We need 1,000,000 see-through, disposable covers a year for a 24-well culture plate: gas must get in but not dust, condensation must stay over its own well, and the cover must fit one way round, lift with under 0.5 N and rest mouth down on a bench with its edge clear. Taking the plate's shoulder and centre as datum, the wall to be covered is 123.6 x 81.3 mm, drafted 1° inward, with two corners at one end cut by 7.5 mm; its flat deck lies at 6.5 mm, and well rims 16.8 mm across stand at 7.1 mm, 6 x 4 at 18 mm pitch. Four sets (2.5 N) stack on top, their feet 125.0 x 82.7 mm inside with ribs 0.8 mm up; the cover stays within 127.6 x 85.3 mm, below 12.7, and is irradiated, spun at 500 g and used at -20 to 60 °C.

A gasket would stop the gas, so the cover simply rests on the deck. Eight pads 1.2 mm high hold its ceiling 0.6 mm above the rims. Ridges 0.3 mm high, one round each well, pin the drops and still leave 0.3 mm for air.

Clear polystyrene suits a disposable part that is irradiated. Moulded with a 1.0 mm panel and 1.2 mm skirt, it weighs about 15 g and lifts with 0.15 N; spun, it sags onto the rims.

The skirt copies the wall's two cut corners, which makes it fit one way only. It clears the wall by 0.5 mm a side; eight tapered guides cut sliding to about 0.35 mm, keeping each ridge with its well. Four feet lift the edge 0.4 mm off a bench.

On top, a 1.1 mm rim enters the next foot with 0.4 mm of play a side and carries its ribs. The gate sits in the middle of the top, in a dimple 0.2 mm deep that takes its stub.

The model, in build123d:

```python
"""Lid.

Its heights count from the edge of its skirt, which sits 0.8 mm above the plate's shoulder when shut.
CLOSED_H, DECK_Z and SEAT_Z count from the plate's foot, 13.3 mm below the shoulder.
"""

from math import radians, sqrt, tan
from build123d import *

LENGTH = 127.6
WIDTH = 85.3
CLOSED_H = 23.1
DECK_Z = 19.8
SHOULDER = 2.0  # the upper wall is set in by this
BODY_L, BODY_W, BODY_R = LENGTH - 2 * SHOULDER, WIDTH - 2 * SHOULDER, 1.5
KEY = 7.5  # two chamfers let the lid seat one way only
WALL = 1.0
SKIRT_T = 1.3  # the base skirt takes the grip
EDGE_R = 0.3
ROOT_R = 0.25
DRAFT = 1.0
FIELD_W, FIELD_Z, FIELD_DEPTH = 42.0, 1.0, 0.1  # matt writing fields as shallow recesses
COLUMNS, ROWS, PITCH = 6, 4, 18.0  # every second channel of a 9 mm pipette
LID_PLAY, LID_WALL, LID_R = 0.5, 1.2, 2.5  # SBS lid: inside 1.0 over the upper wall
LEAD_IN = 0.5  # in the skirt's mouth and on the stacking rim
LAND = LID_WALL - LEAD_IN
CEILING, PANEL_T, STACK_H = 6.9, 1.0, 1.1  # the rings clear the well rims by 0.3
PANEL_Z = CEILING + PANEL_T
SEAT_Z = CLOSED_H - PANEL_Z - STACK_H
LID_GROW = LID_PLAY + LID_WALL
LID_L = BODY_L + 2 * LID_GROW
STACK_PLAY, STACK_T, STACK_GAP = 0.4, 1.0, 30.0  # the rim enters the skirt of the next plate
RING_D, RING_ROOT, RING_CREST, RING_H = 17.0, 0.5, 0.3, 0.3  # 0.5 apart, each over the rim of its own well
GUIDE_X, GUIDE_Y, GUIDE_SET = 50.0, 31.5, 0.6
GUIDE_R, GUIDE_H, GUIDE_TAPER = 0.5, 3.8, 5.5  # the guides run out into the skirt
PAD_W, PAD_L = 0.7, 5.0  # pads keep the vent open, and stay on the deck if the lid lands 3 aside
PAD_H = SEAT_Z + CEILING - DECK_Z
FOOT_L, FOOT_W, FOOT_H, FOOT_TAPER = 2.0, 0.6, 0.4, 5.0
DIMPLE_D, DIMPLE_H, DIMPLE_TAPER = 2.5, 0.2, 45.0


def keyed_outline(grow, radius):
    """Outline of the upper wall with its two chamfers, grown all round."""
    x, y, key = BODY_L / 2 + grow, BODY_W / 2 + grow, KEY + grow * (2 - sqrt(2))
    with BuildSketch() as outline:
        Polygon((-x, -y), (x - key, -y), (x, key - y), (x, y - key), (x - key, y), (-x, y), align=None)
        fillet(outline.vertices(), radius)
    return outline.sketch


def bars(size_x, size_y, columns=1, rows=1):
    """Strips at the pitch of the wells."""
    with BuildSketch() as strips:
        with GridLocations(PITCH, PITCH, columns, rows):
            Rectangle(size_x, size_y)
    return strips.sketch


def hanging(outline, top, depth, taper):
    """A prism that hangs from the height top and narrows downward."""
    with BuildPart() as prism:
        extrude(outline, amount=depth, dir=(0, 0, 1), taper=taper)
    return Pos(Z=top) * Rot(X=180) * prism.part


def edges_at(builder, z):
    """The edges that lie level at the height z."""
    return builder.edges().filter_by(Plane.XY).filter_by_position(Axis.Z, z - 0.01, z + 0.01)


def writing_field(length, height):
    """Cutter for the field on the square end of a skirt; it runs out at the top, so it draws."""
    with BuildSketch() as outline:
        with Locations((-length / 2 + height * tan(radians(DRAFT)) + FIELD_DEPTH, 0)):
            Rectangle(WALL, FIELD_W, align=(Align.MAX, Align.CENTER))
    return hanging(outline.sketch, height, height - FIELD_Z, DRAFT)


def condensation_ring():
    """One low ridge that hangs from z = 0."""
    with BuildPart() as ring:
        with BuildSketch(Plane.XZ):
            with Locations((RING_D / 2, 0)):
                Polygon((-RING_ROOT / 2, 0), (-RING_CREST / 2, -RING_H), (RING_CREST / 2, -RING_H),
                        (RING_ROOT / 2, 0), align=None)
        revolve(axis=Axis.Z)
    return ring.part


stack_grow, stack_z = SHOULDER - SKIRT_T - STACK_PLAY, PANEL_Z + STACK_H
across_l, across_w = BODY_L + 2 * GUIDE_SET, BODY_W + 2 * GUIDE_SET
with BuildSketch() as guides:
    with GridLocations(2 * GUIDE_X, across_w, 2, 2):
        Circle(GUIDE_R)
    with GridLocations(across_l, 2 * GUIDE_Y, 2, 2):
        Circle(GUIDE_R)
with BuildSketch() as pads:
    with GridLocations(2 * GUIDE_X, across_w - PAD_L, 2, 2):
        Rectangle(PAD_W, PAD_L)
    with GridLocations(across_l - PAD_L, 2 * GUIDE_Y, 2, 2):
        Rectangle(PAD_L, PAD_W)
with BuildSketch() as feet:
    with GridLocations(LID_L - LAND, 2 * GUIDE_Y, 2, 2):
        SlotOverall(FOOT_L, FOOT_W, rotation=90)
with BuildSketch() as dimple:
    Circle(DIMPLE_D / 2)

with BuildPart() as lid:
    # Panel and skirt
    with BuildSketch():
        add(keyed_outline(LID_GROW, LID_R))
    extrude(amount=PANEL_Z, taper=DRAFT)
    fillet(edges_at(lid, PANEL_Z), EDGE_R)
    with BuildSketch():
        add(keyed_outline(LID_PLAY, LID_R - LID_WALL))
    extrude(amount=CEILING, taper=DRAFT, mode=Mode.SUBTRACT)
    fillet(edges_at(lid, CEILING), ROOT_R)
    chamfer(lid.faces().sort_by(Axis.Z)[0].inner_wires()[0].edges(), LEAD_IN)
    add(writing_field(LID_L, PANEL_Z), mode=Mode.SUBTRACT)
    add(hanging(dimple.sketch, PANEL_Z, DIMPLE_H, DIMPLE_TAPER), mode=Mode.SUBTRACT)

    # Stacking rim, broken on both long sides to let air between stacked plates
    with BuildPart() as rim:
        with BuildSketch(Plane.XY.offset(PANEL_Z)):
            add(keyed_outline(stack_grow, BODY_R))
        extrude(amount=STACK_H, taper=DRAFT)
        chamfer(edges_at(rim, stack_z), LEAD_IN)
        opening = keyed_outline(stack_grow - STACK_T, BODY_R - STACK_T)
        add(hanging(opening, stack_z, STACK_H, DRAFT), mode=Mode.SUBTRACT)
        add(hanging(bars(STACK_GAP, WIDTH), stack_z, STACK_H, DRAFT), mode=Mode.SUBTRACT)

    # A condensation ring over each well
    with Locations((0, 0, CEILING)), GridLocations(PITCH, PITCH, COLUMNS, ROWS):
        add(condensation_ring())

    # Guides centre the lid, pads stop it, and feet keep its edge off the bench
    add(hanging(guides.sketch, CEILING, GUIDE_H, GUIDE_TAPER))
    add(hanging(pads.sketch, CEILING, PAD_H, DRAFT))
    add(hanging(feet.sketch, 0, FOOT_H, FOOT_TAPER))

result = lid.part
```
